A rubber gaiter ends on the metal drive housing of a prosthetic thumb, and needs something to grip there. 200 a year; no glue or screws.

Datums: the drive's screw axis, and the underside of the knuckle cap that closes the housing. The piece goes on before the cap.

- Housing: 12 mm wide, from 7 mm behind the axis to 11.6 mm in front, with 2.2 mm bevels on the front corners. A 3 mm slot in the middle of its front wall ends 6.5 mm below the cap.
- The cap stands out 1 mm all round the housing. Behind the housing, the thumb's backbone, 3.5 mm thick, ends 5 mm below the cap.
- Gaiter: an inner rib 2 mm wide, centred 2.6 mm below the cap. Its opening is 16.8 mm wide and runs from 9.8 mm behind the axis to 12.5 mm in front. Along the way of the link below, the rib is cut back to 9 mm from the middle.
- On one side a moving link, 1.5 mm thick, has its inner face 7.2 mm from the middle. It needs a clear way from 11.5 mm behind the axis to 1 mm in front.

The rubber must not chafe.

With no fasteners allowed, the ring is trapped by its neighbours. It is 4.9 mm high and fills the 5 mm between backbone and cap with 0.1 mm to spare. In front, where there is no backbone, a 2.8 mm key sits in the housing's slot and rests on its end.

Inside, it follows the housing with 0.15 mm of play. Outside, a groove 2 mm wide takes the gaiter's rib. The groove's floor is 17.2 x 22.7 mm, 0.2 mm larger than the rubber all round, so the rib grips. Flanges stand 1.3 mm above it in front and 1.8 mm elsewhere, with 8 mm corners that the rubber can stretch over.

One side is cut back to 7 mm from the middle to let the link pass, which leaves a 0.85 mm wall there. The groove is interrupted along this cut, and the rib, cut back too, stays 0.3 mm outside the link.

The key, groove and cut-away come in one piece by powder printing in PA12, with no tooling. Printing holds only about 0.2 mm, twice what the height has to spare, and too high a ring would keep the cap off its seat. So the upper face is rubbed down on abrasive paper, until the ring is no more than 4.9 mm high, and 6.4 mm with its key. Tumbling comes last: it smooths the ring for the rubber, and rounds the edge that the abrasive paper leaves sharp.

CAD program (CadQuery, mm):

```python
"""Cuff ring. A grooved ring on the thumb's drive housing. Its key and the thumb's backbone hold it against the knuckle cap's rim.
The origin is on the screw's axis, 13 mm above the cap's underside (CAP_FOOT); y points to the front, z from the housing to the cap."""

import cadquery as cq

POST_FOOT = -8.5
POST_BASE_T = 4.5
CAP_FOOT, HOUSING_SPIGOT = POST_FOOT - POST_BASE_T, 1  # the housing's end sits in a pocket of the knuckle cap
HOUSING_TOP = CAP_FOOT + HOUSING_SPIGOT
HOUSING_W = 12
HOUSING_BACK = -7
HOUSING_FRONT = 11.6
TOP_WALL = 5.5
HOUSING_EDGES = (0.8, 2.2)
WINDOW, LINK_WAY = (-3.5, 10.3, 2), (3, 5.2)  # back, front, radius; width, back
THUMB_LINK_X = 7.2
THUMB_BAR_END = -18
HOOP_PLAY = 0.15
CUFF_Z, CUFF_RIB, CUFF_NOTCH = -15.6, 2, (-11.5, 1)  # the rib's middle and width; the link's way
CUFF_GROOVE, CUFF_FLANGE = (-8.6, 8.6, -10, 12.7, 5), (-10.4, 10.4, -11.8, 14, 8)  # x, x, y, y, radius


def block(x0, x1, y0, y1, z0, z1):
    return cq.Workplane("XY").box(x1 - x0, y1 - y0, z1 - z0, centered=False).translate((x0, y0, z0))


def oblong(x0, x1, y0, y1, r, z0, z1):
    return block(x0, x1, y0, y1, z0, z1).edges("|Z").fillet(r)


def link_notch(outer):
    return block(-outer, 0.2 - THUMB_LINK_X, *CUFF_NOTCH, CUFF_Z - 5, 0)


def housing_plan(back, play=0):
    half, front, edge = HOUSING_W / 2 + play, HOUSING_FRONT + play, HOUSING_EDGES[1]
    return [(-half, back - play), (half, back - play), (half, front - edge), (half - edge, front), (edge - half, front), (-half, front - edge)]


high = CAP_FOOT - THUMB_BAR_END - 0.1
top = THUMB_BAR_END + high
rib = (CUFF_Z - CUFF_RIB / 2, CUFF_Z + CUFF_RIB / 2)

groove = block(-20, 20, -20, 20, *rib).cut(oblong(*CUFF_GROOVE, *rib))
housing = cq.Workplane("XY", origin=(0, 0, THUMB_BAR_END)).polyline(housing_plan(HOUSING_BACK, HOOP_PLAY)).close().extrude(high)
key = block(0.1 - LINK_WAY[0] / 2, LINK_WAY[0] / 2 - 0.1, WINDOW[1] - 1, CUFF_GROOVE[3] - 0.5, HOUSING_TOP - TOP_WALL - WINDOW[2], top)

result = (
    oblong(*CUFF_FLANGE, THUMB_BAR_END, top)
    .cut(groove)
    .cut(housing)
    .union(key)
    .cut(link_notch(20))
)
```
